Front caster of a robotic mower: we need the piece between chassis and wheel. It swivels freely through 360° and holds the wheel from one side only, so grass can't pack in.

Datum is the swivel axis at ground level. Two plain bushes of 10 mm bore lie between heights 142 and 180, each with a 1 mm flange outside. A 2 mm thrust washer goes under the lower one, a retaining washer with an M5 screw above the upper. The wheel is 100 mm across and 46 wide, its centre 30 mm behind the axis and 50 mm up. Its two 10 mm bearings end 15 mm to each side of the middle. Again a 2 mm washer goes on the carrying side and an M5 screw with washer on the free side.

Allow 200 N upward at the wheel for a drop off a kerb. Always wet. 16,000 a year.

Both the bushes and the bearings have 10 mm bores, so a single bent rod can be swivel pin, leg and axle at once, with no weld to rust or crack. I use 304 stainless.

The rod comes down the swivel axis, slopes back and out to a leg 38 mm beside the wheel's middle, and turns in as the axle. The leg's straight part clears the wheel's side by 10 mm. All bends have a 14 mm radius, so one bending tool does them.

Washers need something to sit on. A 3 mm cross hole beside each takes a pin, which is cheaper than turning shoulders on a bent part. The upper hole is the weakest section: 200 N × 30 mm gives about 92 MPa there, before the hole's notch effect. The leg sees 200 × 38 / 98 = 77 MPa.

Both ends are tapped M5, 12 mm deep. The upper end stands 0.3 mm above the bush's flange, so its screw can't clamp the swivel.

The part in CadQuery (millimetres):

```python
"""Caster stem."""

import cadquery as cq

CASTER_R = 50
TRAIL = 30
CASTER_BEARING = 7
STEM_D, STEM_BEND, STEM_TAP, STEM_SIDE, SWIVEL_Z, SWIVEL_TOP = 10, 14, 12, 38, 142, 180
STEM = [(0, 0, SWIVEL_TOP + 1.3), (0, 0, 122), (TRAIL, STEM_SIDE, 104), (TRAIL, STEM_SIDE, CASTER_R), (TRAIL, -CASTER_BEARING - 8, CASTER_R)]
STEM_PINS = (SWIVEL_Z - 4.5, CASTER_BEARING + 11.5)  # height of the upper cross pin, y of the lower


def stem_path():
    return cq.Wire.makePolygon([cq.Vector(*p) for p in STEM]).fillet(STEM_BEND)


def stem_pin_places():
    """Each cross pin lies in the plane of the bend beside it."""
    return [
        cq.Plane(origin=(0, 0, STEM_PINS[0]), xDir=(0, 0, 1), normal=(TRAIL, STEM_SIDE, 0)),
        cq.Plane(origin=(TRAIL, STEM_PINS[1], CASTER_R), xDir=(1, 0, 0), normal=(0, 0, 1)),
    ]


stem = cq.Workplane("XY", origin=STEM[0]).circle(STEM_D / 2).sweep(stem_path())

for plane, end in (("XY", STEM[0]), ("XZ", STEM[-1])):
    stem = (
        stem.copyWorkplane(cq.Workplane(plane, origin=end))
        .pushPoints([(0, 0)])
        .cboreHole(4.2, 5, STEM_TAP, STEM_TAP + 2)
    )

for place in stem_pin_places():
    stem = stem.cut(cq.Workplane(place).circle(3 / 2).extrude(8, both=True))

result = stem
```
